In a robot welding torch the contact tip hangs on a rocking lever, which carries 350 A at 50% duty and leads 15 L/min of gas down its inside, round a fixed 6 mm wire guide. With the pivot as zero, two 4.47 mm trunnions enter from left and right to 4 mm from the axis, with shoulders at 6.06 mm; a 10 mm coil spring pushes with 60 N from the front at +18, 5.5 mm from the axis, and a 3.87 mm stop pin from one pivot side, reaching to 5.7 mm from the axis at about +20, limits the rock to 0.9 degrees. The tip screws in at -62 with 7 mm of M10 x 1, a 50 mm2 braid is brazed on above +24, and the surrounding neck has a 14.2 mm bore from -19 to -6.5, where gas must not leave, and 16.5 mm above; 600 a year.

Current and heat both run through this lever, so it is chromium-zirconium copper, turned from bar and silver plated 5 um.

An 8 mm bore leaves 22 mm2 for gas round the wire guide. Four 2.5 mm cross holes at -25 let it out below the neck. The stalk is 12.9 mm, which stays 0.35 mm off the neck at full rock. At the M10 thread it still has 52 mm2 of copper.

Round the pivot the body grows to 15.6 mm, with two flats 12 mm across. They leave 0.06 mm to each trunnion shoulder, which sets the end float. The tip's sideways play comes mostly from the 0.03 mm between hole and trunnion: across the 12 mm it lets the tip's end, 97 mm below the pivot, lean 0.24 mm each way, and the end float adds 0.06 mm. The 4.5 mm holes bear on about 2 mm of wall each. Their load of 71 N gives about 4 MPa.

A flat 5.5 mm from the axis takes the spring. A slot 4.5 mm wide takes the stop pin, and its 6.5 mm height lets an eccentric pin turn. The top barrel, 10.5 x 6 mm, carries the braid.

The part in FreeCAD (millimetres):

```python
"""Tip body. Rocks on the support pins, so that the pressure spring holds the contact tip against the wire."""

import FreeCAD as App
import Part
from FreeCAD import Vector

M10F = (10, 1)
EDGE = 0.3
LEAD = 0.5
TIP_L = 35
PIVOT_Z = 97
STALK_D, JOURNAL_D, JOURNAL_HALF, LEVER_D, LEVER_TOP, STALK_BORE = 12.9, 15.6, 5.5, 15, 24, 8
PIVOT_HOLE, GAS_AT, GAS_HOLE, FLAT_X, FLAT_FROM, STALK_THREAD, STALK_CORE_TOP = 4.5, -25, 2.5, 5.5, 12, 9, -35
CHEEK_AF, CHEEK_L = 12, 12  # flats round the pivot holes, 0.06 clear of the support pins' shoulders
STOP_AT = 19.5
STOP_SLOT = (6.5, 4.5)
STOP_FLOOR = 5.2
BARREL_D = 10.5
BARREL_L = 6


def core(thread):
    """The tap drill of a thread."""
    return thread[0] - thread[1]


end = TIP_L - PIVOT_Z
top = LEVER_TOP + BARREL_L
profile = [
    (0, end),
    (STALK_D / 2 - EDGE, end),
    (STALK_D / 2, end + EDGE),
    (STALK_D / 2, -JOURNAL_HALF),
    (JOURNAL_D / 2, -JOURNAL_HALF),
    (JOURNAL_D / 2, JOURNAL_HALF),
    (LEVER_D / 2, JOURNAL_HALF),
    (LEVER_D / 2, LEVER_TOP),
    (BARREL_D / 2, LEVER_TOP),
    (BARREL_D / 2, top - LEAD),
    (BARREL_D / 2 - LEAD, top),
    (0, top),
    (0, end),
]
outline = Part.makePolygon([Vector(0, r, z) for r, z in profile])
body = Part.Face(outline).revolve(Vector(0, 0, 0), Vector(0, 0, 1), 360)

for diameter, depth in (
    (STALK_BORE, top - end),
    (core(M10F), STALK_CORE_TOP - end),
    (M10F[0], STALK_THREAD),
):
    body = body.cut(Part.makeCylinder(diameter / 2, depth, Vector(0, 0, end)))

for y in (-1.5 * CHEEK_AF, 0.5 * CHEEK_AF):
    cheek = Part.makeBox(2 * CHEEK_AF, CHEEK_AF, CHEEK_L, Vector(-CHEEK_AF, y, -CHEEK_L / 2))
    body = body.cut(cheek)
pivot = Part.makeCylinder(PIVOT_HOLE / 2, 2 * JOURNAL_D, Vector(0, -JOURNAL_D, 0), Vector(0, 1, 0))
body = body.cut(pivot)

for axis in (Vector(0, 1, 0), Vector(1, 0, 0)):
    gas = Part.makeCylinder(GAS_HOLE / 2, 2 * STALK_D, Vector(0, 0, GAS_AT) - axis * STALK_D, axis)
    body = body.cut(gas)

flat = Part.makeBox(LEVER_D, LEVER_D, LEVER_TOP, Vector(FLAT_X, -LEVER_D / 2, FLAT_FROM))

slot_r = STOP_SLOT[1] / 2
slot_half = STOP_SLOT[0] / 2
low = STOP_AT - slot_half + slot_r
high = STOP_AT + slot_half - slot_r
a = Vector(-slot_r, STOP_FLOOR, low)
b = Vector(slot_r, STOP_FLOOR, low)
c = Vector(slot_r, STOP_FLOOR, high)
d = Vector(-slot_r, STOP_FLOOR, high)
slot = Part.Wire([
    Part.Arc(a, Vector(0, STOP_FLOOR, STOP_AT - slot_half), b).toShape(),
    Part.LineSegment(b, c).toShape(),
    Part.Arc(c, Vector(0, STOP_FLOOR, STOP_AT + slot_half), d).toShape(),
    Part.LineSegment(d, a).toShape(),
])
stop = Part.Face(slot).extrude(Vector(0, LEVER_D / 2, 0))

result = body.cut(flat).cut(stop).removeSplitter()
Part.show(result)
```
